The top half of a lantern's burner guides air to a flat wick and locks the burner to the tank without tools, 100,000 a year. From the tank's flat top as datum, the tank has a 41 mm opening in 0.35 mm sheet, with two opposite notches out to 45.8 mm for 15 mm wide lugs, a lock turn of 32° and a 1.6 mm click hole for each lug; inside, an air plate with a rim 44.1 mm across reaches up to 5.9 mm, with three 2.4 mm holes 3.3 mm up, at 65°, 185° and 305° anticlockwise from the key's handle as seen from above, and a 2 mm key wire crosses parallel to the wick's width, 4.2 mm off centre and 3 mm up. A wick tube, 13.6 by 2.7 mm, passes out through the top and ends at 29.5 mm, and a cone with a 29.3 mm bore and a 36.4 mm flange comes down on a seat at 19.3 mm, pressing with up to 15 N at about 70 °C.

The tank's opening, the air plate and the cone share one axis, so this is a stepped cup drawn from 0.35 mm galvanised steel.

The skirt, 44.8 mm across, fits over the air plate's rim, and three dimples hold the plate. The skirt stands on the tank, except for two lugs that reach 2.6 mm below. Each lug is slit from the side: the tank's sheet slides into the slit, the slit's end stops the turn, and a small tooth clicks into the hole.

The key's slots are 2.2 mm wide and open downward, so the body is lowered over a key that already lies in the air plate.

At 19.3 mm a flat shoulder carries the cone. A 28.8 mm neck above it centres the cone with 0.25 mm all round, and tapers so that the cone finds it.

The top has a slot that fits the wick tube with 0.05 mm all round, and a jet of 11 by 4.8 mm along each face of the wick.

The model, in FreeCAD:

```python
"""Burner body."""

import math
import FreeCAD as App
import Part
from FreeCAD import Vector


def polar(radius, angle):
    return radius * math.cos(math.radians(angle)), radius * math.sin(math.radians(angle))


def shifted(rows, by):
    """The profile that runs parallel to the rows, so far to their right."""
    ways = [math.atan2(b[1] - a[1], b[0] - a[0]) for a, b in zip(rows, rows[1:])]
    out = []
    for (x, y, r), before, after in zip(rows, ways[:1] + ways, ways + ways[-1:]):
        half = math.remainder(after - before, math.tau) / 2
        dx, dy = polar(by / math.cos(half), math.degrees(before + half) - 90)
        out.append((x + dx, y + dy, r and r + by * math.copysign(1, half)))
    return out


T, PLAY = 0.35, 0.05  # sheet, and the gap round the wick tube
THROUGH = 70  # a cut that passes right through
BURNER_R = 22.4
SEAT_H = 19.3
BURNER_H, BURNER_NECK_R = 27.5, 14.4  # the tapered neck centres the cone as the globe comes down
LUG_W = 15
LUG_H = 2.6
LUG_ROOT = 4.2
TOOTH_X = -6
LUG_SLIT = [(TOOTH_X - 2, T, 0), (LUG_ROOT, T, T), (LUG_ROOT, -0.6, T), (TOOTH_X + 1, -1.1, 0.4), (TOOTH_X, -0.05, 0.4),
            (TOOTH_X - 2, -1.1, 0)]
BODY = [(0, BURNER_H, 0), (8.5, BURNER_H, 1.6), (BURNER_NECK_R, 21.5, 2), (BURNER_NECK_R, SEAT_H, 0.6), (19.4, SEAT_H, 2),
        (20.6, 7.8, 1), (BURNER_R, 6.5, 1.2), (BURNER_R, -LUG_H, 0)]
JET = (11, 4.8, 2.3)
JET_Y = 4.6
STAKES = range(65, 360, 120)
STAKE_H = 3.3
STAKE = (1.5, 0.4)
WICK_W = 12.5
WICK_T = 2
WICK_BORE = WICK_W + 0.4
TOP_SLOT = (WICK_BORE + 2 * (T + PLAY), WICK_T + 2 * (T + PLAY), 2 * T)
KEY_Y = 4.2
KEY_H = 3
KEY_SLOT = 2.2

ORIGIN = Vector(0, 0, 0)
X_AXIS = Vector(1, 0, 0)
Z_AXIS = Vector(0, 0, 1)


def enclosed(rows):
    """The face in the XZ plane within the straights and arcs through the rows."""
    points = [Vector(x, 0, z) for x, z, r in rows]
    edges = []
    here = points[0]
    for i in range(1, len(rows)):
        corner, r = points[i], rows[i][2]
        if not r:
            edges.append(Part.LineSegment(here, corner).toShape())
            here = corner
            continue
        back = (points[i - 1] - corner).normalize()
        ahead = (points[(i + 1) % len(points)] - corner).normalize()
        half = back.getAngle(ahead) / 2
        start = corner + back * (r / math.tan(half))
        middle = corner + (back + ahead).normalize() * (r / math.sin(half) - r)
        end = corner + ahead * (r / math.tan(half))
        edges.append(Part.LineSegment(here, start).toShape())
        edges.append(Part.Arc(start, middle, end).toShape())
        here = end
    edges.append(Part.LineSegment(here, points[0]).toShape())
    return Part.Face(Part.Wire(edges))


def rounded_bar(length, width, corner_r):
    """An upright bar on the XY plane, its long edges rounded."""
    bar = Part.makeBox(length, width, THROUGH, Vector(-length / 2, -width / 2, 0))
    upright = [edge for edge in bar.Edges if edge.BoundBox.ZLength > THROUGH / 2]
    return bar.makeFillet(corner_r, upright)


def dimples(body, angles, wall_r, z, radius, depth):
    centre = Vector(wall_r + radius - depth, 0, z)
    inside = Part.makeCylinder(wall_r - T / 2, THROUGH, Vector(0, 0, -THROUGH / 2))
    bump = Part.makeSphere(radius + T, centre).common(inside)
    hollow = Part.makeSphere(radius, centre)
    body = body.fuse([bump.rotated(ORIGIN, Z_AXIS, angle) for angle in angles])
    return body.cut([hollow.rotated(ORIGIN, Z_AXIS, angle) for angle in angles])


body = enclosed(BODY + shifted(BODY, T)[::-1]).revolve(ORIGIN, Z_AXIS, 360)

# the key's bearings, open toward the foot of the skirt
bearing_foot = Part.makeBox(2 * THROUGH, KEY_SLOT, 2 * KEY_H, Vector(-THROUGH, KEY_Y - KEY_SLOT / 2, -KEY_H))
bearing_top = Part.makeCylinder(KEY_SLOT / 2, 2 * THROUGH, Vector(THROUGH, KEY_Y, KEY_H), Vector(-1, 0, 0))
body = body.cut([bearing_foot, bearing_top])

wick_slot = rounded_bar(*TOP_SLOT)
body = body.cut(wick_slot)

jet = rounded_bar(*JET)
body = body.cut([jet.translated(Vector(0, y, 0)) for y in (-JET_Y, JET_Y)])

# the skirt is trimmed to two lugs
lugs = rounded_bar(LUG_W, 2 * LUG_H, 0.8).translated(Vector(0, 0, -THROUGH / 2)).rotated(ORIGIN, X_AXIS, 90)
keep = Part.makeBox(THROUGH, 2 * THROUGH, THROUGH, Vector(-THROUGH / 2, -THROUGH, 0)).fuse(lugs)
body = body.common(keep)

slit = enclosed(LUG_SLIT).extrude(Vector(0, THROUGH, 0))
body = body.cut([slit, slit.rotated(ORIGIN, Z_AXIS, 180)])

body = dimples(body, STAKES, BURNER_R, STAKE_H, *STAKE)

result = body.removeSplitter()
Part.show(result)
```
